- Packing between a wooden slide guide and the rail it crosses at right angles, in an extending table. It sets the guide's height, and with it the slide's play.
- The guide's underside is 50 wide and flat. The rail is 70 wide, with its long edges rounded to a 2 mm radius, so its top is flat over 66.
- Two 5 mm wood screws pass through on the guide's centreline, 20 either side of the rail's centreline.
- The gap is 1.5 mm nominally. Timber tolerances can make it anything from 0.5 to 2.5, found only at assembly.
- It is clamped by the screws for good, indoors and out of sight.
- 3,000 a year

The gap is only known when the slide is laid in, so the fitter needs a stack of flat pieces in several thicknesses, all with one outline. Thin plywood suits that: it is stiff, comes in small steps of thickness and hardly changes with the seasons.

The nominal piece is 1.5 mm thick. It measures 70 x 50, the whole crossing of guide and rail, so the guide sits on its full width and doesn't rock when the screws pull down.

Two 5.5 mm holes, 40 apart, clear the 5 mm screws, which then also keep the piece in place. A laser cuts outline and holes in one go, and a new thickness needs only another sheet.

The part in FreeCAD (millimetres):

```python
"""Guide shim."""

import FreeCAD as App
import Part
from FreeCAD import Vector

RAIL_W = 70
RAIL_PITCH = 40
GUIDE_W = 50
SHIM_T = 1.5  # chosen from 0.5 to 2.5 at each rail, to set the slide's play
CLEAR = {4: 4.5, 5: 5.5}
SHIM_HOLES = [(k * RAIL_PITCH / 2, 0) for k in (-1, 1)]

shim = Part.makeBox(RAIL_W, GUIDE_W, SHIM_T, Vector(-RAIL_W / 2, -GUIDE_W / 2, 0))
holes = [
    Part.makeCylinder(CLEAR[5] / 2, SHIM_T + 2, Vector(x, y, -1))
    for x, y in SHIM_HOLES
]
shim = shim.cut(holes)

result = shim
Part.show(result)
```
